A clamped semiconductor stack needs a conductor from its cathode up to a busbar, for 393 A rms (half-sine, 250 A mean); 30,000 a year. Take the stack's axis as x = y = 0 and the cooling face as z = 0. Below is a copper block 25 mm across with a 7 mm bore, its top at z = 19.4; above, an insulator presses with 5.7 kN at z = 21.4, and its 6.8 mm pilot must pass into the block. An earthed clamp plate fills z = 29.3 to 34.3, open beyond x = 15 from y = -5.2 to 15.2, with a peak to x = 16.8 at y = 19; keep 2.5 mm from it and from springs 31.5 mm across on the axis. The cover is lowered on afterwards, with a slot 19.1 x 2.3 mm at x = 19.5, y = 1, and the busbar face ends at z = 52 over a loose M8 nut at (0, 1) that is dropped in last. A thin firing lead must also be soldered to the cathode.

The cover and the nut both go on after this conductor is clamped, so it must stand upright first and be folded later. That asks for soft copper. It is stamped and bent from 2 mm strip, then nickel-plated. At 17 mm wide it has 34 mm², or 11.6 A/mm², acceptable for a short strap cooled at both ends.

The foot is a 25 mm disc to match the block, with a 7 mm hole for the pilot. A tag opposite the riser has a 1.6 mm eye for the firing lead.

The riser can't go straight up to its slot. It passes the plate centred at y = 6.4, about 2.9 mm clear, then steps 5.4 mm sideways above the plate to y = 1. Its inner face at x = 18.5 clears the springs by 2.75 mm.

The pad is 18.5 mm wide, which still passes the slot. Its bolt hole is 9 mm wide and 10.8 mm long, so that a fold slightly out of place still meets the nut.

The model, in CadQuery:

```python
"""Terminal 2. Cathode of thyristor 1."""

import cadquery as cq

BASE_T = 8
BED_H = 1
STRAP_T = 2
STRAP_W = 17
BEND_R = 2
PAD_W, PAD_R, PAD_TIP, PAD_HEEL, PAD_HOLE, PAD_SLOT = 18.5, 1.5, 12.5, 14, 9, 10.8
POLE_X, PAD_Z, RISER_Y = 18, 52, 19.5
JOG, JOG_Z, JOG_TOP = 5.4, 35.4, 47.8  # the risers pass between the clamp's screws, then step aside to their slots
STACK_X = 19
CERAMIC_T = 1.5
FOOT_T = 1.9
CHIP_T = 2
BLOCK_D, BLOCK_H, BORE_D, DISC_T = 25, 4, 7, 1
TAG_W, TAG_X, TAG_EYE = 5, 15.5, 1.6  # solder tag of a cathode foot
BED_Z = BASE_T + BED_H
FOOT_Z = BED_Z + CERAMIC_T
CHIP_Z = FOOT_Z + FOOT_T
DISC_Z = CHIP_Z + CHIP_T
BLOCK_Z = DISC_Z + DISC_T
UPPER_Z = BLOCK_Z + BLOCK_H
PAD_ASIDE = STACK_X - POLE_X


def strap(z, end_z, y):
    """A strip with its outer face at z, bent into the riser and ending at end_z."""
    way = 1 if end_z > z else -1
    outer_r = BEND_R + STRAP_T
    outer_x = RISER_Y + STRAP_T / 2
    return (
        cq.Workplane("XZ", origin=(0, y, 0))
        .moveTo(0, z)
        .lineTo(outer_x - outer_r, z)
        .tangentArcPoint((outer_r, way * outer_r))
        .lineTo(outer_x, end_z)
        .lineTo(outer_x - STRAP_T, end_z)
        .lineTo(outer_x - STRAP_T, z + way * outer_r)
        .tangentArcPoint((-BEND_R, -way * BEND_R))
        .lineTo(0, z + way * STRAP_T)
        .close()
        .extrude(STRAP_W / 2, both=True)
    )


def bolt_pad():
    """A terminal's outer end, folded over its nut."""
    return (
        cq.Workplane("XY", origin=(-PAD_TIP, PAD_ASIDE, PAD_Z - STRAP_T))
        .box(PAD_TIP + PAD_HEEL, PAD_W, STRAP_T, centered=(False, True, False))
        .edges("|Z and <X").fillet(PAD_R)
        .edges("|Z and >X").chamfer((PAD_W - STRAP_W) / 2)
    )


def top_terminal():
    low, high, half = PAD_ASIDE + JOG, PAD_ASIDE, STRAP_W / 2
    riser = (
        cq.Workplane("YZ", origin=(RISER_Y, 0, 0))
        .polyline([(low + half, JOG_Z), (low + half, JOG_TOP - JOG), (high + half, JOG_TOP),
                   (high - half, JOG_TOP), (high - half, JOG_Z + JOG), (low - half, JOG_Z)])
        .close()
        .extrude(STRAP_T / 2, both=True)
    )
    slot = (
        cq.Workplane("XY", origin=(0, high, PAD_Z - STRAP_T))
        .slot2D(PAD_SLOT, PAD_HOLE)
        .extrude(STRAP_T)
    )
    return (
        strap(UPPER_Z, JOG_Z, low)
        .union(riser)
        .union(strap(PAD_Z, JOG_TOP, high))
        .union(bolt_pad())
        .cut(slot)
    )


foot = cq.Workplane("XY", origin=(0, 0, UPPER_Z))
tag = foot.center(-TAG_X / 2, 0).slot2D(TAG_X + TAG_W, TAG_W).extrude(STRAP_T)
bore = foot.circle(BORE_D / 2).extrude(STRAP_T)
eye = foot.pushPoints([(-TAG_X, 0)]).circle(TAG_EYE / 2).extrude(STRAP_T)

result = (
    top_terminal()
    .union(foot.circle(BLOCK_D / 2).extrude(STRAP_T))
    .union(tag)
    .cut(bore)
    .cut(eye)
)
```
